Under an underwater crawler's frame, a rail ties two lengthwise keels to a central spine and carries added sensors. Measured from its centre, with x across and y astern, the keels' inner faces stand at x ±206 with M6 screws at y ±10; the spine, 12 mm thick, has a slot 40.3 mm wide and 30 high for the rail and an M5 bolt at the centre; flat diagonals take M6 bolts at (±30, ±10.5) or (±160, 0) and pull with up to 890 N; and sensors take M6 bolts at x ±75 and ±120. The sensors weigh 5 kg, counted four times for hoisting, and 30 rails are needed a year.

The rail has to pass through the spine's slot and carry 200 N between spine and keel. I rout it from 12 mm HDPE, 412 × 40 mm, which leaves 0.3 mm of play in the slot's width.

With all the load at x 120, the bending moment is 200 × 120 × 86/206 = 10 N m. At a 6.6 mm hole the section is 33.4 × 12²/6 = 802 mm³, so the stress is 12.5 MPa, about half of yield. A diagonal's bolt presses with 890 / (6 × 12) = 12 MPa.

Threads in HDPE would creep. The keel screws therefore enter the rail's ends and turn into steel cross dowels, which lie in 10.2 mm holes 24 mm from each end. Every rail has all the holes, so one part serves at the ends and in the middle.

The model, in build123d:

```python
"""Cross rail."""

from collections import namedtuple
from build123d import *

PITCH = {2: 0.4, 3: 0.5, 4: 0.7, 5: 0.8, 6: 1, 8: 1.25, 10: 1.5, 12: 1.75, 16: 2, 20: 1.5}
CORE = {2: 1.6, 3: 2.5, 4: 3.3, 5: 4.2, 6: 5, 8: 6.8, 10: 8.5, 12: 10.2, 16: 14, 20: 18.5}
CLEAR = {2: 2.4, 3: 3.4, 4: 4.5, 5: 5.5, 6: 6.6, 8: 9, 10: 11}
POINT = 0.3  # height of a 118 degree drill point, in diameters
RUN_OUT = 3  # pitches drilled below a blind thread
Bore = namedtuple("Bore", "at along d depth tapped through sink", defaults=(False, False, 0))
DOWEL_HOLE = 10.2
DOWEL_REACH = 24
DOWEL_PAST = 16
Dowel = namedtuple("Dowel", "edge along m reach through", defaults=(DOWEL_REACH, 0))
UP = (0, 0, 1)
DOWN = (0, 0, -1)
SIDES = (-1, 1)
CROSS_T = 12
DECK_T = 10
RAIL_W = 40
RAIL_SCREWS = 20
PAYLOAD_XS = (75, 120)
BRACE_ROOT = (30, 10.5)
BRACE_X = 160
KEEL_X = 211


def axis_at(at, along, x_dir=None):
    return Plane(origin=at, z_dir=along, x_dir=x_dir).location


def broken(stations):
    """(diameter, z, chamfer) stations of a turned wall as (radius, z) points, with the chamfers cut."""
    corners = [Vector(s[0] / 2, s[1]) for s in stations]
    points = []
    for k, (corner, station) in enumerate(zip(corners, stations)):
        if len(station) < 3:
            points.append(corner)
        else:
            points += [corner + (other - corner).normalized() * station[2] for other in (corners[k - 1], corners[(k + 1) % len(corners)])]
    return [(round(p.X, 4), round(p.Y, 4)) for p in points]


def half_section(stations):
    with BuildSketch(Plane.XZ) as sketch:
        with BuildLine():
            Polyline(*broken(stations), close=True)
        make_face()
    return sketch.sketch


def drill(bores):
    """Plain and tapped holes; a blind one ends in the drill's point."""
    tools = []
    for b in bores:
        core = CORE[b.d] if b.tapped else b.d
        floor = b.depth + (RUN_OUT * PITCH[b.d] if b.tapped else 0)
        wall = [(b.sink, -1), (b.sink, 0), (b.d, (b.sink - b.d) / 2)] if b.sink else [(b.d, -1)]
        if b.through:
            wall += [(b.d, b.depth + 1), (0, b.depth + 1)]
        else:
            wall += [(b.d, b.depth), (core, b.depth)] * b.tapped + [(core, floor), (0, floor + POINT * core)]
        tools.append(axis_at(b.at, b.along) * Solid.revolve(half_section([(0, -1), *wall]).face(), 360, Axis.Z))
    add(tools, mode=Mode.SUBTRACT)


def through(points, d, t, tapped=False, sink=0):
    """Holes down through a plate that lies from z = 0 to t."""
    return [Bore((x, y, t), DOWN, d, t, tapped, True, sink) for x, y in points]


def dowel_seat(dowel):
    return Vector(dowel.edge) + Vector(dowel.along) * dowel.reach


def dowel_holes(dowels, t):
    """The hole across a sheet that each cross dowel lies in, and its screw's hole from the edge."""
    return through([tuple(dowel_seat(d))[:2] for d in dowels], DOWEL_HOLE, t) + [
        Bore(d.edge, d.along, CLEAR[d.m], d.through or d.reach + DOWEL_PAST, through=bool(d.through)) for d in dowels]


def rounded(corners, r):
    with BuildSketch() as sketch:
        with BuildLine():
            Polyline(*corners, close=True)
        make_face()
        if r:
            fillet(sketch.vertices(), r)
    return sketch.sketch


def box_corners(x, y):
    return [(x[0], y[0]), (x[1], y[0]), (x[1], y[1]), (x[0], y[1])]


def about(middle, size):
    return middle - size / 2, middle + size / 2


RAIL_HALF = KEEL_X - DECK_T / 2
RAIL_DOWELS = [Dowel((side * RAIL_HALF, k * RAIL_SCREWS / 2, CROSS_T / 2), (-side, 0, 0), 6) for side in SIDES for k in SIDES]
RAIL_BOLTS = [(BRACE_ROOT[0], k * BRACE_ROOT[1]) for k in SIDES] + [(x, 0) for x in (*PAYLOAD_XS, BRACE_X)]
RAIL_HOLES = (dowel_holes(RAIL_DOWELS, CROSS_T) + through([(0, 0)], CLEAR[5], CROSS_T)
              + through([(side * x, y) for side in SIDES for x, y in RAIL_BOLTS], CLEAR[6], CROSS_T))


def cross_rail_outline():
    return rounded(box_corners((-RAIL_HALF, RAIL_HALF), about(0, RAIL_W)), 0)


with BuildPart() as rail:
    extrude(cross_rail_outline(), CROSS_T, dir=UP)
    drill(RAIL_HOLES)

result = rail.part
```
